A prosthetic thumb of milled aluminium swings through 39° on a fixed stainless axle, 5.96 mm in diameter, and needs a bearing there. The thumb is 18 mm wide and sits between two frame ears whose inner faces are 19 mm apart. Its hub is 11 mm across and must keep at least 1.2 mm of wall round whatever is fitted. The worst load on the pivot is about 750 N, when the hand is forced open against its clutch. Movement is slow but frequent, and the joint is greased at assembly only. One is fitted per hand, for 800 hands a year.

Aluminium on stainless steel would gall, so a phosphor bronze sleeve takes the movement. It runs the full width of the joint: 750 N on 6 × 18.8 mm is 6.7 MPa, which is low for greased bronze at this speed.

The sleeve is 18.8 mm long. It stands 0.4 mm proud of the thumb on both sides, so bronze and not the thumb meets the ears, with 0.1 mm of play at each end.

Its outside is 7.98 mm for an 8 mm hole, which leaves 1.5 mm of hub. The wall is only 1 mm, and a press fit would close the bore. The sleeve is therefore bonded, and the 6 mm bore stays as reamed, with 0.04 mm of play on the axle. It is turned and reamed from bar, with 0.2 mm chamfers at both ends, inside and out.

CAD program (CadQuery, mm):

```python
"""Thumb bush."""

import cadquery as cq

SLIP = 0.02  # play of a locating seat, or of one that is bonded with retaining compound
FINE_LEAD = 0.2  # lead-in chamfers
PLATE_IN = 13
JOGGLE = 3.5
EAR_IN = PLATE_IN - JOGGLE
AXLE_D = 6
BUSH_D = 8


def bush(outer, inner, length):
    return (
        cq.Workplane("XY")
        .circle((outer - SLIP) / 2)
        .circle(inner / 2)
        .extrude(length / 2, both=True)
        .edges("%CIRCLE and (<Z or >Z)")
        .chamfer(FINE_LEAD)
    )


result = bush(BUSH_D, AXLE_D, 2 * EAR_IN - 0.2)
```
